Two steel tubes inside a culture vessel, both 8 mm outside and 6.4 mm inside, need their ends shut for good: one is a gas ring, the other a dry pocket for a temperature sensor, whose tip rests on this part. In the gas ring a 1 mm hole in the tube wall, centred 4 mm from the tube's end, must stay open, and another pipe crosses 8 mm beyond that end. The closure sees 0.5 bar, culture liquid, detergent and steam at 121 °C, and 600 a year are wanted.

The closure has to become one with a thin tube, so it is turned from 316L (1.4435), whose low carbon keeps the steel beside the weld from rusting, and TIG-welded.

A flat disc alone would have to be held in line during welding. A 6.3 mm spigot centres it in the 6.4 mm bore, with a small chamfer to find its way in. The spigot is 2 mm long. The edge of the gas hole is 3.5 mm from the tube's end, so 1.5 mm stays free.

The disc has the tube's own 8 mm diameter, so the weld runs between flush edges. It is 2 mm thick, which keeps it 6 mm short of the crossing pipe. A 0.8 mm chamfer takes off the outer corner and leaves 1.2 mm of full diameter beside the weld.

Pressure decides nothing here: 0.05 × 50 mm² = 2.5 N.

The model, in CadQuery:

```python
"""Tube end."""

import cadquery as cq

PIPE_D, PIPE_WALL = 8, 0.8
END_T, END_SPIGOT = 2, 2

spigot_d = PIPE_D - 2 * PIPE_WALL - 0.1

result = (
    cq.Workplane("XY")
    .circle(PIPE_D / 2)
    .extrude(-END_T)
    .faces("<Z")
    .chamfer(0.8)
    .union(cq.Workplane("XY").circle(spigot_d / 2).extrude(END_SPIGOT).faces(">Z").chamfer(0.3))
)
```
